Please draw the stub axle on which a lifting cylinder swivels. Eight a year.

Take the outer face of the reinforcing plate as zero, outward positive. The plate is 40 mm thick there with a 102 mm hole, and your part is fixed there. The cylinder's eye has an 80 mm bore with a 3 mm chamfer and is 120 mm wide, from 85 to 205 mm. A 120 mm cap, held by one M20 screw, keeps the eye on.

At 320 bar the cylinder gives 116 kN on its last stage, which is the service case, and 272 kN if it stalls on its first. The eye swings slowly through about 12 degrees. The surroundings are wet and gritty.

All its surfaces are round, so it is turned from a sawn S355 blank, a steel that welds to the plate without trouble.

A 100 mm spigot enters the plate by 38 mm and locates the part for welding. The boss is 150 mm in diameter and 84 mm long, and ends 1 mm short of the eye. At its root, 272 kN × 145 mm give 119 MPa in the solid bar. The spigot has 1 mm of room all round, so the weld round the boss carries this moment. It needs a 10 mm throat, which sees 223 MPa in such a stall, and 125 MPa at the 180 bar set below.

The journal is 79.9 mm in diameter and 122 mm long, so the cap cannot pinch the eye. Its 3 mm root fillet fits the eye's chamfer. The load acts 61 mm from that root: 116 kN give 141 MPa, which is comfortable. A stall at 272 kN gives 330 MPa, above the 285 MPa yield of S355 from a blank over 150 mm thick. The bore fixes the diameter, so the cylinder's relief valve has to be set to 180 bar before the axle is used: a stall then gives 153 kN and 186 MPa. The last stage drops from 116 to 65 kN. That still lifts the frame: two cylinders share it, at a lever of over 1.06 m, and even the machine's whole 11.5 t, 1 m from the frame's pivot, would ask only 53 kN of each.

The end is tapped M20, 38 mm deep, for the cap.

CAD program (OpenSCAD, mm):

```openscad
// Trunnion.

$fn = 180;

PITCH = 2.5;  // ISO metric coarse, M20
TAP_DRILL = 17.5;
PLAY = 0.1;
LEAD = 1;
LARGE_THREAD = [20, 38];  // size, depth
SIDE_X = 475;
SIDE_T = 40;
TRUNNION_D = 80;
TRUNNION_BOSS_D = 150;
DOUBLER_T = 40;
TRUNNION_SPIGOT_D = 100;
TRUNNION_FILLET = 3;
TILT_X = 700;
TILT_EYE_W = 120;
eps = 0.01;

// A drilled hole with its point, down from z = 0.
module blind(diameter, depth) {
    rotate_extrude()
        polygon([
            [0, -depth - diameter / 2 * tan(31)],
            [diameter / 2, -depth],
            [diameter / 2, eps],
            [0, eps]
        ]);
}

// A blind thread, drilled three pitches deeper.
module tapped(size, depth) {
    blind(TAP_DRILL, depth + 3 * PITCH);
    translate([0, 0, -depth])
        cylinder(d = size, h = depth + eps);
}

TRUNNION_BOSS_L = TILT_X - TILT_EYE_W / 2 - 1 - SIDE_X - SIDE_T - DOUBLER_T;
TRUNNION_L = TRUNNION_BOSS_L + TILT_EYE_W + 2;
TRUNNION_R = (TRUNNION_D - PLAY) / 2;

// Corners (radius, z) of the turned piece.
TRUNNION_PROFILE = [
    [0, 2 - DOUBLER_T],
    [TRUNNION_SPIGOT_D / 2 - LEAD, 2 - DOUBLER_T],
    [TRUNNION_SPIGOT_D / 2, 3 - DOUBLER_T],
    [TRUNNION_SPIGOT_D / 2, 0],
    [TRUNNION_BOSS_D / 2, 0],
    [TRUNNION_BOSS_D / 2, TRUNNION_BOSS_L - 3],
    [TRUNNION_BOSS_D / 2 - 3, TRUNNION_BOSS_L],
    // fillet between the boss and the journal
    for (a = [270 : -7.5 : 180])
        [TRUNNION_R + TRUNNION_FILLET * (1 + cos(a)),
         TRUNNION_BOSS_L + TRUNNION_FILLET * (1 + sin(a))],
    [TRUNNION_R, TRUNNION_L - LEAD],
    [TRUNNION_D / 2 - 1.5, TRUNNION_L],
    [0, TRUNNION_L]
];

module trunnion() {
    difference() {
        rotate_extrude()
            polygon(TRUNNION_PROFILE);
        translate([0, 0, TRUNNION_L])
            tapped(LARGE_THREAD[0], LARGE_THREAD[1]);
    }
}

trunnion();
```
